The cell in the back of a pipette's handle needs a removable door, 3,000 a year, that runs flush with the handle, bears the grip of a hand and is wiped with 70% ethanol. The opening has a flat deck, and heights count from its lower edge: the handle is 48 mm wide here, its back stands 10.5 mm above the deck, and it ends 48.5 mm up in a roof of 43 mm radius with shoulders rounded to 4 mm. On the deck lie a cell of 25 x 32 x 6 mm, centred and starting 11 mm up, two bosses with 1.8 mm holes, level with the deck at ±17.3 mm and 20 mm up, and a kerb 1.4 mm high that follows the handle's outline 1.6 mm inside it and is broken at the bosses. The handle closes the lower end of the opening with a step, which reaches 1.4 mm up into it and lies 1.5 mm inside the handle's surface, for the door to lap over.

The outside simply continues the handle, so my choices are the wall and the way the door is held. It is injection moulded in PC with an even 1.4 mm wall. That puts its inner face 0.2 mm outside the kerb and 0.1 mm outside the step, which back up its edges when a hand squeezes them. The two screws hold the door down, but they have only 0.15 mm of play in their 2.5 mm holes, so a sideways push on the whole door meets the step first, at the lower end, then the screws, and the kerb last. I take that push as 100 N, and even one screw can bear it without the step: it bears on 2.2 x 1.4 = 3.1 mm² of the door, which PC at 60 MPa carries up to about 185 N. The wall also leaves 10.5 - 1.4 - 6 = 3.1 mm over the middle of the cell and, as the back is curved, about 2 mm over its long edges.

The skin above the bosses is about 8 mm from the deck. Screws with their heads at the skin would have to be that much longer. Instead, each head sits at the bottom of a well, on a floor 1.4 mm thick that rests on its boss. A screw of 2.2 x 6.5 mm then reaches 5.1 mm into the boss, and tightening it does not bend the skin. The wells are 7.6 mm across outside and pass the cell with 0.9 mm to spare.

The model, in CadQuery:

```python
"""Battery door. The deck is at y = 7, the opening's lower edge at z = 227, and the back looks to +y."""

from math import cos, pi, radians, sin, tan
import cadquery as cq

SIDES = (-1, 1)
WALL, DRAFT, RIB_DRAFT, PLAY = 1.4, 1, 0.6, 0.2
CLEAR = 2.5
SPOT = 4.6
CUP = 7.6
SHELL_TOP, ROOF_R, SHOULDER_R = 275.5, 43, 4
HANDLE = [(112, 17.1, 17.1, 2), (145, 18.6, 17.5, 2.3), (178, 20.8, 17.5, 2.7), (211, 23, 17.5, 3), (244, 24, 17.5, 3.2), (277, 22.8, 17.5, 3.2)]
DECK_Y = 7
DOOR_Z = 227
DOOR_SCREW = (17.3, 247)
SCREEN_Z = 259.5


def lean(length, angle=RIB_DRAFT):
    return abs(length) * tan(radians(angle))


def pair(*places):
    return [(s * x, z) for x, z in places for s in SIDES]


def at_y(y):
    """A workplane with x to the left and z up; it extrudes toward the back."""
    return cq.Workplane(cq.Plane(origin=(0, y, 0), xDir=(-1, 0, 0), normal=(0, 1, 0)))


def rib(width, z0, z1, y0, y1):
    """A drafted block along y that has its sizes at y0."""
    return at_y(y0).center(0, (z0 + z1) / 2).rect(width, z1 - z0).extrude(y1 - y0, taper=RIB_DRAFT)


def pegs(places, d, tip, root):
    """Drafted bosses or holes along y at each (x, z), d across at the tip."""
    cones = [
        cq.Solid.makeCone(d / 2, d / 2 + lean(root - tip), abs(root - tip), cq.Vector(x, tip, z), cq.Vector(0, root - tip, 0))
        for x, z in places
    ]
    return cq.Workplane().newObject(cones)


def half_section(z, half, depth, n):
    """The back half of a superellipse, leaning in from the parting plane."""
    points = []
    for k in range(13):
        c, s = cos(k * pi / 12), abs(sin(k * pi / 12))
        r = (abs(c) ** n + s ** n) ** (-1 / n)
        points.append(cq.Vector(r * c * (half - lean(depth * r * s, DRAFT)), depth * r * s, z))
    ways = [cq.Vector(-lean(1, DRAFT), -s, 0) * (depth * pi / 12) for s in SIDES]
    curve = cq.Edge.makeSpline(points, tangents=ways, parameters=list(range(13)), scale=False)
    return cq.Wire.assembleEdges([curve, cq.Edge.makeLine(points[-1], points[0])])


def handle_body(inset=0):
    sections = [half_section(z, half - inset, depth - inset, n) for z, half, depth, n in HANDLE]
    roof = at_y(0).center(0, SHELL_TOP - ROOF_R).circle(ROOF_R - inset).extrude(25, taper=RIB_DRAFT)
    return (
        cq.Workplane(obj=cq.Solid.makeLoft(sections))
        .intersect(roof)
        .edges()
        .filter(lambda e: e.BoundingBox().zmin > SCREEN_Z and e.BoundingBox().ymax > 1)
        .fillet(SHOULDER_R - inset)
    )


room = handle_body(WALL).cut(pegs(pair(DOOR_SCREW), CUP, DECK_Y - 1, 20))
door = (
    handle_body()
    .intersect(rib(60, DOOR_Z + PLAY, 290, DECK_Y, 25))
    .cut(room)
    .cut(pegs(pair(DOOR_SCREW), SPOT, DECK_Y + WALL, 20))
    .cut(pegs(pair(DOOR_SCREW), CLEAR, DECK_Y + WALL, DECK_Y))
)

result = door
```
